- Anchors the ends of steel ropes in a pulley and tensions them.
- Datum: pulley axis. The pulley is aluminium, 11 mm thick and Ø39, with a notch 16 mm wide whose floor is 9.5 mm from the axis.
- Ropes arrive from both sides, about 16.6 mm from the axis: Ø1.5, two side by side in each of two lanes, 3 mm to either side of mid-thickness. Each rope ends in a swaged ferrule.
- The four ropes of one side pull with up to 1 kN together.
- The block must rise 1.5 mm from its lowest place, and stay where it is set.
- Nothing may pass 23 mm from the axis.
- The pair in each machine makes 200 a year.

The ferrules hook behind thin walls, and those walls settle the material. Each is 1.92 mm thick. At the foot of the rope slots 4.6 mm of width is left, and 1 kN acting 0.75 mm higher bends it with about 265 MPa. That is about the yield point of 6061 aluminium, so I mill the block from 42CrMo4 and harden and temper it.

It is 15.84 mm wide, which leaves 0.08 mm on each side of the notch: free to slide, but the notch still backs the walls. The pocket between them is 12 mm long and takes the ferrules of both sides. Slots 3.2 mm wide pass two ropes each. With the block 1.5 mm out, the ropes turn down by more than 40° over the outer edges of the slot floors. Square edges would cut into the wires there, so all four are rounded to a 1 mm radius. Until the block is about 0.5 mm out, the ropes also turn by up to 30° over the pulley's own edges, where its grooves run into the notch. I ask the pulley's designer to round those four edges to 1 mm too.

Two M3 set screws through the 4.5 mm floor push against the notch and jack the block out. The ropes themselves hold it down, so it needs no other fastening.

The part in build123d (millimetres):

```python
"""Rope block."""

from functools import cache
from build123d import *

X, Y, Z = Vector(1, 0, 0), Vector(0, 1, 0), Vector(0, 0, 1)
CUT, FROM_MIN = Mode.SUBTRACT, (Align.CENTER, Align.CENTER, Align.MIN)


def facing(spot, way, x_dir=None):
    """A place at spot whose z points along way."""
    return Location(Plane(origin=spot, z_dir=way, x_dir=x_dir))


def rounded(corners, r=0):
    with BuildSketch() as outline:
        Polygon(*corners, align=None)
        if r:
            fillet(outline.vertices(), r)
    return outline.sketch


def oblong(u0, u1, v0, v1, r=0):
    return rounded([(u0, v0), (u1, v0), (u1, v1), (u0, v1)], r)


def slab(outline, way, a, b, mode=Mode.ADD):
    """Extrudes an outline along X (it is drawn in y, z), Y (x, z) or Z (x, y), from a to b."""
    plane = Plane.YZ if way == X else Plane.XZ if way == Y else Plane.XY
    extrude(Pos(way * a) * plane.location * outline, amount=abs(b - a), dir=way if b > a else -way, mode=mode)


def post(spots, way, d, height, mode=Mode.ADD):
    with Locations(*[facing(s, way) for s in spots]):
        Cylinder(d / 2, height, align=FROM_MIN, mode=mode)


def hole(spots, way, d, depth, lead=0):
    """Holes whose mouths lie at spots, on a face that looks along way; lead is the mouth's chamfer."""
    post(spots, -way, d, depth, CUT)
    if lead:
        with Locations(*[facing(s, -way) for s in spots]):
            Cone(d / 2 + lead, d / 2, lead, align=FROM_MIN, mode=CUT)


LOOP_LANES = (-3, 3)
LANE_W = 3.2
PULLEY_HALF = 5.5
NOTCH_W = 16
NOTCH_ROOM = 0.08
ROPE_BLOCK_R, ROPE_BLOCK_WALL, ROPE_JACKS = (10.3, 14.8, 15.8, 19), 2, (-4, 4)  # from the pulley's axis to the block's foot, pocket, slots and top
ROPE_EDGE = 1  # radius of the slot floors' outer edges, over which the ropes turn down


@cache
def make_rope_block():
    """It sits in a pulley's notch, with z outward. The ropes of both runs lie in its slots with their swaged ferrules behind its walls; their tension holds it down on two jack screws, set with thread locker, and 1.5 of lift at both pulleys takes up about 3 of rope."""
    (foot, pocket, slots, top), half = ROPE_BLOCK_R, NOTCH_W / 2 - NOTCH_ROOM
    with BuildPart() as block:
        slab(oblong(-half, half, -PULLEY_HALF, PULLEY_HALF), Z, foot, top)
        slab(oblong(ROPE_BLOCK_WALL - NOTCH_W / 2, NOTCH_W / 2 - ROPE_BLOCK_WALL, -PULLEY_HALF, PULLEY_HALF), Z, pocket, top, CUT)
        for y in LOOP_LANES:
            slab(oblong(-NOTCH_W / 2, NOTCH_W / 2, slots - ROPE_EDGE, top) - oblong(-half, half, foot, slots, ROPE_EDGE), Y, y - LANE_W / 2, y + LANE_W / 2, CUT)
        hole([(x, 0, pocket) for x in ROPE_JACKS], Z, 3, pocket - foot)
    return block.part


result = make_rope_block()
```
